- Function: ties both ends of a 100 mm wide toothed belt to the carriage of a robot track.
- Datum: the belt's back, on its centre line under the carriage's middle; x across, y along, z up.
- Below: two toothed clamps, 128 x 62 mm, at y −280 and −215. Each has four M4 threads at x ±56 and ±15 mm from its middle, and squeezes the belt up against this part.
- Above: an upright bar, 9 x 150 mm in plan, at x −67. Five M5 screws come down through it at y 0, ±32 and ±64.
- Room: a trough reaching to x ±76, under a fixed tray whose underside is at z 9.1. Screw heads count.
- Peak pull 1,200 N along y, either way.
- Yearly need: 40.

Height decides this part. Under the tray there are 9.1 mm; a 5 mm plate with 2.2 mm button heads leaves 1.9 mm. So it is a flat plate of S235, laser-cut, tapped and zinc plated, 148 x 386 mm, which leaves 2 mm to each side of the trough.

The belt pulls on the centre line but the bar stands 67 mm aside, so the plate also carries 1,200 N x 67 mm = 80 N m in its own plane. A window of 80 x 200 mm takes out 0.6 kg and leaves a 34 mm strip on each side. Even if the strip under the bar worked alone, it would see about 100 MPa at the first tapped hole.

The five M5 threads go through the plate, six turns each. Their outermost screws take about 500 N sideways from the moment. The clamps' screws pass through 5 mm holes, outside the belt's edges.

The part in build123d (millimetres):

```python
"""Belt plate."""

import math
from collections import namedtuple
from build123d import *

LEAD_IN = 0.5
PITCH = {3: 0.5, 4: 0.7, 5: 0.8, 6: 1, 8: 1.25, 10: 1.5, 12: 1.75}
Holes = namedtuple("Holes", "face points d depth kind head sink pitch", defaults=("drill", 0, 0, 0))


def grid(xs, ys):
    return [(x, y) for x in xs for y in ys]


def both(size):
    return -size, size


def tapped(on, points, d, depth, pitch=0):
    return Holes(on, points, d, depth, "tap", pitch=pitch or PITCH[d])


TRACK_PITCH = 10
DOG_FOOT = (148, 386, 5)
DOG_FOOT_Y = -118
DOG_WINDOW = (80, 200, 10)
DOG_WINDOW_Y = -50
DOG_WEB_X = -67
CLAMPS_Y = (-280, -215)  # both lie ahead of the carriage: with one tray lifted off, the belt is changed while the arm stays on
CLAMP_SCREWS = grid(both(56), both(1.5 * TRACK_PITCH))
BELT_SCREWS, BELT_DOG_SCREWS = [(x, y + middle) for middle in CLAMPS_Y for x, y in CLAMP_SCREWS], grid([DOG_WEB_X], range(-64, 65, 32))


def level(z):
    return Plane.XY.offset(z)


BELT_PLATE_HOLES = {"dog screws": tapped(level(DOG_FOOT[2]), BELT_DOG_SCREWS, 5, 7)}


def edge_list(points):
    """Corners (r, z) of a turned section; a third number is that corner's chamfer."""
    out = []
    for before, (r, z, *cut), after in zip(points[-1:] + points[:-1], points, points[1:] + points[:1]):
        if not cut:
            out.append((r, z))
            continue
        for other in (before, after):
            share = cut[0] / math.dist((r, z), other[:2])
            out.append((r + (other[0] - r) * share, z + (other[1] - z) * share))
    return out


def half_section(points):
    with BuildSketch(Plane.XZ) as sketch:
        with BuildLine():
            Polyline(*edge_list(points), close=True)
        make_face()
    return sketch.sketch


def drilled_size(holes):
    """Diameter and full depth of the drill."""
    if holes.kind == "tap":
        return round((holes.d - holes.pitch) * 20) / 20, holes.depth + 2 * holes.pitch
    return (holes.d - 0.2, holes.depth + 1) if holes.kind == "ream" else (holes.d, holes.depth)


def hole_form(holes):
    r, (drill, deep) = holes.d / 2, drilled_size(holes)
    point = [(drill / 2, -deep), (0, -deep - drill / 2 * math.tan(math.radians(20)))]
    if holes.kind == "seat":
        side = [(r + LEAD_IN, 0), (r, -LEAD_IN), (r, -deep), (0, -deep)]
    elif holes.kind in ("open", "spot"):
        side = [(r, 0), (r, -deep), (0, -deep)]
    elif holes.kind == "sunk":
        side = [(holes.head / 2, 0), (r, r - holes.head / 2), *point]
    elif holes.kind in ("tap", "ream"):
        side = [(r, 0), (r, -holes.depth), (drill / 2, -holes.depth), *point]
    else:
        side = [(holes.head / 2, 0), (holes.head / 2, -holes.sink), (r, -holes.sink), *point] if holes.sink else [(r, 0), *point]
    with BuildPart() as form:
        revolve(half_section([(0, 0), *side]), Axis.Z)
    return form.part


def machine(table):
    """Cuts a table of holes into the part being built."""
    for holes in table.values():
        form = hole_form(holes)
        with Locations(*[holes.face.location * Pos(x, y) for x, y in holes.points]):
            add(form, mode=Mode.SUBTRACT)


def pierce(on, points, d, depth):
    with Locations(*[on.location * Pos(x, y) for x, y in points]):
        Cylinder(d / 2, 2 * depth, mode=Mode.SUBTRACT)


def plan(width, length, corner, on=Plane.XY, at=(0, 0)):
    with BuildSketch(on) as sketch:
        with Locations(at):
            RectangleRounded(width, length, corner)
    return sketch.sketch


with BuildPart() as top:
    extrude(plan(*DOG_FOOT[:2], 5, at=(0, DOG_FOOT_Y)), DOG_FOOT[2])
    extrude(plan(*DOG_WINDOW, at=(0, DOG_WINDOW_Y)), DOG_FOOT[2], mode=Mode.SUBTRACT)
    pierce(Plane.XY, BELT_SCREWS, DOG_FOOT[2], DOG_FOOT[2])
    machine(BELT_PLATE_HOLES)

result = top.part
```
